The encoder on the back of a servo motor needs a dust-tight, jet-proof cover (IP65), 10,000 a year. Measure z rearward from the frame's end. A gasket, 1 mm thick and to be squeezed to 0.8 mm, follows that end's outline: a 38 mm circle with 25 mm wide flats at y ±19. M2 threads lie at x ±17.4, y 0, and a hard face for stops lies at z = -0.3, up to 15.4 mm from the axis. Four lugs with their screws stand within the outline, out to x ±10.5 and y ±17.2, and reach z = 5.5. The encoder's board is 32.4 mm across, notched round both screws, and its socket reaches z = 20; the wires loop behind it. The cable leaves on the -y side through a separate clamp, whose face is centred at y = -27.25, z = 9.15 and leans 39° toward the motor. Two 2.2 mm tapping screws, 16 mm apart, hold the 1.3 mm thick clamp. Its rubber bush, 9.2 mm across, runs square to that face and seals on the cap's wall round the wires' opening. A plug of 6.25 by 4.15 mm must pass into the cap. Stay within 45 mm width and z = 32.

A deep cup with bosses and a side opening suits moulding, and PBT-GF30 stays stiff under the screws. Walls are 1.6 mm with 1° of draft, and the floor ends at z = 28.5, which leaves room for the wire loop.

The two cap screws sit in open grooves outside the hollow and clamp 2 mm ears, so ordinary M2 × 6 screws reach the frame from behind. Beside each, a stop 1.1 mm high lands on the hard face and fixes the gasket at 0.8 mm.

On the cable side two gussets end 1.3 mm below the clamp's slanted face. A slide forms them and the wires' opening, 6.8 by 4.8 mm, which passes the plug. The slide moves straight out, so it cannot form the slanted screw holes; these are drilled, 1.8 mm wide and 6 mm deep. The ears make the cap 42.6 mm wide. Shallow side bands are 40 mm across, and the mould parts at their crest.

CAD program (CadQuery, mm):

```python
"""Encoder cap. Here z = 0 is the floor's outside, and z runs toward the motor; the frame's end is at FRAME_Z, so the brief's z is FRAME_Z less this one."""

import math
import cadquery as cq

BODY_D = 38
PAD_W, PAD_R, PAD_BLEND = 25, 2.5, 1
FRAME_Z = 28.5
TIE_X, TIE_Y = 10, 16.5
GASKET_SET = 0.8
DRAFT, INSIDE_R = 1, 0.5
CLEAR = {2: 2.2, 2.5: 2.7, 3: 3.4}
TAPPING_PILOT = 1.8
BRAKE_BORE = 31.6
PLUG_BACK = 0.3
POST_D, POST_HOLE = 4.4, 6
CAP_H, CAP_WALL, CAP_EDGE = FRAME_Z - GASKET_SET, 1.6, 1.5
EAR_X, EAR_D, EAR_T, GROOVE_W = 17.4, 7.8, 2, 4.6
BAND_D, BAND_FROM, BAND_TO, BAND_SLOPE = 41, 4.6, 11.3, 1.5
OUTLET_Y, OUTLET_Z, OUTLET_ANGLE = -27.25, 19.35, 39
CLAMP_WALL = 1.3
CLAMP_SCREWS = 16
WIRE_WAY_W, WIRE_WAY_H = 6.8, 4.8  # the JST GH plug of the made-up lead passes


def tan(degrees):
    return math.tan(math.radians(degrees))


def rounded_rect(width, height, radius):
    return cq.Sketch().rect(width, height).vertices().fillet(radius)


def body_section(z=0.0, inset=0.0):
    """The circle with its two flat pads, which frame, gasket and cap share."""
    r, w = BODY_D / 2 - inset, PAD_W / 2 - inset
    corner, blend = PAD_R - inset, PAD_BLEND + inset
    blend_y = math.sqrt((r + blend) ** 2 - (w + blend) ** 2)
    x, y = (w + blend) * r / (r + blend), blend_y * r / (r + blend)  # where the blend meets the circle
    return (
        cq.Workplane("XY", origin=(0, 0, z))
        .moveTo(TIE_X, r)
        .radiusArc((w, TIE_Y), corner)
        .lineTo(w, blend_y)
        .radiusArc((x, y), -blend)
        .radiusArc((x, -y), r)
        .radiusArc((w, -blend_y), -blend)
        .lineTo(w, -TIE_Y)
        .radiusArc((TIE_X, -r), corner)
        .lineTo(-TIE_X, -r)
        .radiusArc((-w, -TIE_Y), corner)
        .lineTo(-w, -blend_y)
        .radiusArc((-x, -y), -blend)
        .radiusArc((-x, y), r)
        .radiusArc((-w, blend_y), -blend)
        .lineTo(-w, TIE_Y)
        .radiusArc((-TIE_X, r), corner)
        .close()
        .val()
    )


def drafted_body(top, depth, draft=DRAFT):
    """The same section, narrowing downward by the draft."""
    sections = [body_section(top), body_section(top - depth, depth * tan(draft))]
    return cq.Workplane(obj=cq.Solid.makeLoft(sections, True))


OUTLET = cq.Plane(
    origin=(0, OUTLET_Y, OUTLET_Z),
    xDir=(1, 0, 0),
    normal=(0, -math.cos(math.radians(OUTLET_ANGLE)), math.sin(math.radians(OUTLET_ANGLE))),
)
WIRE_WAY_Z = OUTLET_Z + (OUTLET_Y + BODY_D / 2 - CAP_WALL / 2) * tan(OUTLET_ANGLE)


def cap_room():
    """The hollow of the cap, between the walls of the two screw grooves."""
    pads = (
        cq.Workplane("XY", origin=(0, 0, CAP_H))
        .placeSketch(rounded_rect(PAD_W - 2 * CAP_WALL, BODY_D - 2 * CAP_WALL + 0.1, CAP_WALL))
        .extrude(CAP_WALL - CAP_H, taper=DRAFT)
        .faces("<Z")
        .edges()
        .fillet(INSIDE_R)
    )
    top_r, depth = BODY_D / 2 - CAP_WALL, CAP_H - CAP_WALL
    room = (
        cq.Workplane(obj=cq.Solid.makeCone(top_r - depth * tan(DRAFT), top_r, depth, cq.Vector(0, 0, CAP_WALL)))
        .faces("<Z")
        .edges()
        .fillet(INSIDE_R + 0.1)
        .union(pads)
    )
    groove_r = GROOVE_W / 2 + CAP_WALL
    for x in (EAR_X, -EAR_X):
        groove = cq.Solid.makeCone(groove_r + CAP_H * tan(DRAFT), groove_r, CAP_H, cq.Vector(x, 0, 0))
        room = room.cut(cq.Workplane(obj=groove))
    return room


def clamp_boss():
    """A gusset on the cap's front, whose slanted end takes one of the clamp's screws."""
    upper, lower, root = (
        OUTLET.toWorldCoords((0, u, n)).toTuple()[1:]
        for u, n in ((POST_D / 2, -CLAMP_WALL), (-POST_D / 2, -CLAMP_WALL), (-POST_D / 2, -15))
    )
    drafted = (
        cq.Workplane("XZ", origin=(0, root[0], 0))
        .rect(POST_D + 0.1, 2 * CAP_H)
        .extrude(BODY_D / 2, taper=0.6)
    )
    return (
        cq.Workplane("YZ")
        .polyline([upper, lower, root, (root[0], upper[1] + 0.2)])
        .close()
        .extrude(POST_D, both=True)
        .intersect(drafted)
    )


def cap_moulding():
    ears = [(EAR_X, 0), (-EAR_X, 0)]
    top = cq.Workplane("XY", origin=(0, 0, CAP_H))

    crest = CAP_H - BAND_SLOPE
    foot = BAND_D / 2 - crest * tan(DRAFT)
    band_y = (BAND_FROM + BAND_TO) / 2
    bands = (
        cq.Workplane("XZ")
        .polyline([(0, CAP_EDGE), (foot - 1.3, CAP_EDGE), (foot, 3 * CAP_EDGE), (BAND_D / 2, crest), (BODY_D / 2 - 0.2, CAP_H), (0, CAP_H)])
        .close()
        .revolve(360, (0, 0, 0), (0, 1, 0))
        .intersect(
            top.pushPoints([(0, band_y), (0, -band_y)])
            .rect(2 * BAND_D, BAND_TO - BAND_FROM)
            .extrude(-CAP_H, taper=DRAFT)
        )
    )

    cap = (
        drafted_body(CAP_H, CAP_H)
        .faces("<Z")
        .edges()
        .fillet(CAP_EDGE)
        .union(bands)
        .union(top.pushPoints(ears).circle(EAR_D / 2).extrude(-EAR_T))
    )
    boss = clamp_boss()
    for x in (-CLAMP_SCREWS / 2, CLAMP_SCREWS / 2):
        cap = cap.union(boss.translate((x, 0, 0)))
    cap = cap.cut(cap_room())

    wire_way = (
        cq.Workplane("XZ", origin=(0, 2 * CAP_WALL - BODY_D / 2, WIRE_WAY_Z))
        .placeSketch(rounded_rect(WIRE_WAY_W, WIRE_WAY_H, INSIDE_R))
        .extrude(2 * CAP_WALL, taper=-DRAFT)
    )
    grooves = (
        cq.Workplane("XY", origin=(0, 0, CAP_H - EAR_T))
        .pushPoints([(EAR_X + 3, 0), (-EAR_X - 3, 0)])
        .slot2D(6 + GROOVE_W, GROOVE_W)
        .extrude(EAR_T - CAP_H, taper=-DRAFT)
    )
    screws = top.pushPoints(ears).circle(CLEAR[2] / 2).extrude(-EAR_T)
    cap = cap.cut(wire_way).cut(grooves).cut(screws)

    # beside each screw a stop lands on the hard face
    stop_h = GASKET_SET + PLUG_BACK
    stops = (
        top.pushPoints(ears)
        .circle(GROOVE_W / 2 + CAP_WALL - 0.1)
        .extrude(stop_h)
        .cut(top.pushPoints(ears).circle(GROOVE_W / 2 + 0.2).extrude(stop_h))
        .intersect(top.circle(BRAKE_BORE / 2 - 0.4).extrude(stop_h))
    )
    return cap.union(stops)


pilots = (
    cq.Workplane(OUTLET)
    .workplane(offset=-CLAMP_WALL)
    .pushPoints([(-CLAMP_SCREWS / 2, 0), (CLAMP_SCREWS / 2, 0)])
    .circle(TAPPING_PILOT / 2)
    .extrude(-POST_HOLE)
)
result = cap_moulding().cut(pilots)  # drilled, as the mould has no slanted slide
```
